The pack of a load-carrying exoskeleton rests against the small of the wearer's back. A cushion is needed between the hip belt's metal plate and his spine.

Datum: the middle of the belt plate; x up, y across.
- Plate: 108 tall and 80 wide, 1 thick, with a window 64 tall and 44 wide in its middle, and button screw heads 2.2 high at x = ±42, y = ±28.
- The belt's own padding, 6 thick, surrounds the plate and fills its window, flush with its face. The pack backs it, except behind most of the window, where the pack's own plate is open. It is 140 tall and runs on round the waist.
- Two hook-and-loop patches on the plate, each 20 tall and 40 wide, centred at x = ±43, hold the cushion.
- It comes off by hand for washing and to reach the screws.
- The shoulder straps can press the pack against the back with 420 N. Assume that all of it lands here, and keep the pressure under 40 kPa.
- Relieve the spine in the middle.
- Ten a year, worn for hours in warm weather.

The cushion has to hide a hard plate and spread 420 N. At 130 tall and 120 wide it overhangs the plate by 11 at top and bottom and by 20 at each side, so no metal edge reaches the wearer. Corners have a 20 radius.

An upright slot, 26 wide and 62 long, relieves the spine in the middle; above and below it the foam still touches. It ends at x = ±31, 2 short of the patches, so both keep their full area of foam. What remains is about 138 cm², and 420 N over it is 30 kPa on average. The load isn't even: the plate backs 58 cm² and the belt's padding 67 cm² around it; the 13 cm² over the window are left out, as the pack is open behind most of them. With padding as firm as the pad, 26 of foam around the plate bears 20/26 of the pressure on the 20 over it. The plate's share is then 420 N / (58 + 67 × 20/26) cm², or about 38 kPa, still under 40. So the belt's padding must be as firm as the pad: a soft one would leave nearly all to the plate's 58 cm², at up to 72 kPa.

The foam is 20 thick: the 2.2 mm screw heads sink into its back and aren't felt. That takes a firm closed-cell sheet, such as a polyethylene foam that needs at least 40 kPa for 25% compression: 38 kPa then presses it in by less than 5 mm. Soft upholstery foam would be crushed nearly flat. The pad needs no holes for the screw heads, and it peels off the patches to uncover them.

No air passes through closed-cell foam, and the slot is shut above and below. For hours in warm weather the pad's face must get a layer of spacer mesh, as on a rucksack's back; it isn't drawn.

The pad is flat with one outline and one slot, so it is laser-cut from sheet foam. That needs no cutting die for ten a year.

The model, in build123d:

```python
"""Lumbar pad."""

import math
from build123d import *

LUMBAR = (120, 130, 20)


def polar(radius, angle):
    return radius * math.cos(math.radians(angle)), radius * math.sin(math.radians(angle))


def contour(*corners):
    """A polygon whose corners (x, y) or (x, y, radius) may be rounded."""
    spots, ends, edges = [Vector(*c[:2]) for c in corners], [], []
    for k, corner in enumerate(corners):
        here, radius = spots[k], corner[2] if len(corner) > 2 else 0
        back, on = (spots[k - 1] - here).normalized(), (spots[(k + 1) % len(spots)] - here).normalized()
        half = math.radians(back.get_angle(on)) / 2
        reach = radius / math.tan(half)
        ends.append((here + back * reach, radius and here + (back + on).normalized() * (radius / math.sin(half) - radius), here + on * reach))
    for k, (start, middle, end) in enumerate(ends):
        if (start - ends[k - 1][2]).length > 1e-6:
            edges.append(Edge.make_line(ends[k - 1][2], start))
        if isinstance(middle, Vector):
            edges.append(Edge.make_three_point_arc(start, middle, end))
    return Face(Wire(edges))


def oblong(x0, x1, y0, y1, radius=0):
    return contour((x0, y0, radius), (x1, y0, radius), (x1, y1, radius), (x0, y1, radius))


def teardrop(radius, length, tip):
    """Two circles, at the origin and at length along y, and their tangents."""
    lean = math.degrees(math.asin((radius - tip) / length))
    (x0, y0), (x1, y1) = polar(radius, lean), polar(tip, lean)
    y1 += length
    return Face(Wire([Edge.make_three_point_arc((-x0, y0), (0, -radius), (x0, y0)), Edge.make_line((x0, y0), (x1, y1)),
                      Edge.make_three_point_arc((x1, y1), (0, length + tip), (-x1, y1)), Edge.make_line((-x1, y1), (-x0, y0))]))


def bar(a, b, width):
    """A round-ended bar from a to b."""
    return Pos(*a) * Rot(0, 0, bearing_of(a, b) - 90) * teardrop(width / 2, math.dist(a, b), width / 2)


def bearing_of(a, b):
    return math.degrees(math.atan2(b[1] - a[1], b[0] - a[0]))


def pad(outline, z0, z1, plane=Plane.XY, mode=Mode.ADD):
    for face in outline if isinstance(outline, list) else [outline]:
        extrude(plane.offset(min(z0, z1)).location * face, abs(z1 - z0), dir=plane.z_dir, mode=mode)


def pocket(outline, z0, z1, plane=Plane.XY):
    pad(outline, z0, z1, plane, Mode.SUBTRACT)


with BuildPart() as cushion:
    pad(oblong(-LUMBAR[1] / 2, LUMBAR[1] / 2, -LUMBAR[0] / 2, LUMBAR[0] / 2, 20), 0, LUMBAR[2])
    pocket(bar((-18, 0), (18, 0), 26), 0, LUMBAR[2])  # relieves the spine

result = cushion.part
```
